Design the piece that locks a belt's end into a metal sleeve. Heights are from the sleeve's floor, lengths from its inner end.
- Sleeve: 50 mm long, with an opening 16.8 wide and 5.0 high under a roof 5.2 thick.
- Belt: AT5, 16 wide, lying on its back. Its lands are 1.5 high; teeth stand 1.2 above them, 2.5 wide at the tip, flanks at 25°, pitch 5, the first centred at 2.5.
- Three M4 set screws press from above at 10, 25 and 40.
- The belt pulls towards the outer end with up to 520 N. The piece must stay put even with loose screws.
- Two sleeves face each other 10 mm apart and must be able to close by 5 mm.
- Each module takes two: 4,000 a year.

Ten grooves over the sleeve's 50 mm share the pull: 52 N a tooth, or 52 / (16 x 1.2) = 2.7 MPa on its flank. The grooves are 0.1 mm wider than the teeth, so the belt drops in without force.

The plate is sawn from 16 mm wide 6061 bar, 5 mm thick, and the grooves are milled straight across. Its back is milled down to 3.1 mm, which leaves 1.9 behind the grooves and 0.4 under the sleeve's roof.

At the inner end the full 5 mm remains as a lip, 2 mm long. It hooks about 1.5 mm over the sleeve's end face and stops the plate from following the belt, whatever the screws do. Its shear is 520 / (2 x 16) = 16 MPa. Two facing lips still let the sleeves close by 6 mm.

The model, in build123d:

```python
"""Toothed plate. x runs from the sleeve's inner end towards its outer end, and y points up; the sleeve's floor is at y = -10.22."""

import math
from build123d import *

PITCH, TEETH, BELT_W = 5, 16, 16
BELT_LAND = 0.51
TOOTH_H, TOOTH_TIP, TOOTH_ANGLE = 1.2, 2.5, 25
TOOTH_ROOT = TOOTH_TIP + 2 * TOOTH_H * math.tan(math.radians(TOOTH_ANGLE))
LEAD = PITCH * TEETH
PITCH_R = LEAD / (2 * math.pi)
PULLEY_Y = 3.5
RUN_Y = PULLEY_Y - PITCH_R  # pitch line of the working run
CLAMP_L = 10 * PITCH
PLATE_Y, PLATE_LIP, PLATE_BAR, PLATE_PLAY = -5.6, 2, 5, 0.05


def between(u0, u1, v0, v1, radius=0):
    """A rectangle given by its sides."""
    with BuildSketch(mode=Mode.PRIVATE) as sketch:
        with Locations(((u0 + u1) / 2, (v0 + v1) / 2)):
            if radius:
                RectangleRounded(abs(u1 - u0), abs(v1 - v0), radius)
            else:
                Rectangle(abs(u1 - u0), abs(v1 - v0))
    return sketch.sketch


def toothed_plate_section():
    """Ten AT5 grooves, and a lip that hooks behind the sleeve."""
    land, root, tip = RUN_Y + BELT_LAND, TOOTH_ROOT / 2 + PLATE_PLAY, TOOTH_TIP / 2 + PLATE_PLAY
    with BuildSketch() as section:
        add(between(-PLATE_LIP, CLAMP_L, land, PLATE_Y))
        add(between(-PLATE_LIP, 0, PLATE_Y, land + PLATE_BAR))
        with Locations((CLAMP_L / 2, land)):
            with GridLocations(PITCH, 1, CLAMP_L // PITCH, 1):
                Polygon((-root, 0), (root, 0), (tip, TOOTH_H), (-tip, TOOTH_H), align=None, mode=Mode.SUBTRACT)
    return section.sketch


section = toothed_plate_section()
with BuildPart() as plate:
    extrude(section, amount=BELT_W / 2, both=True)

result = plate.part
```
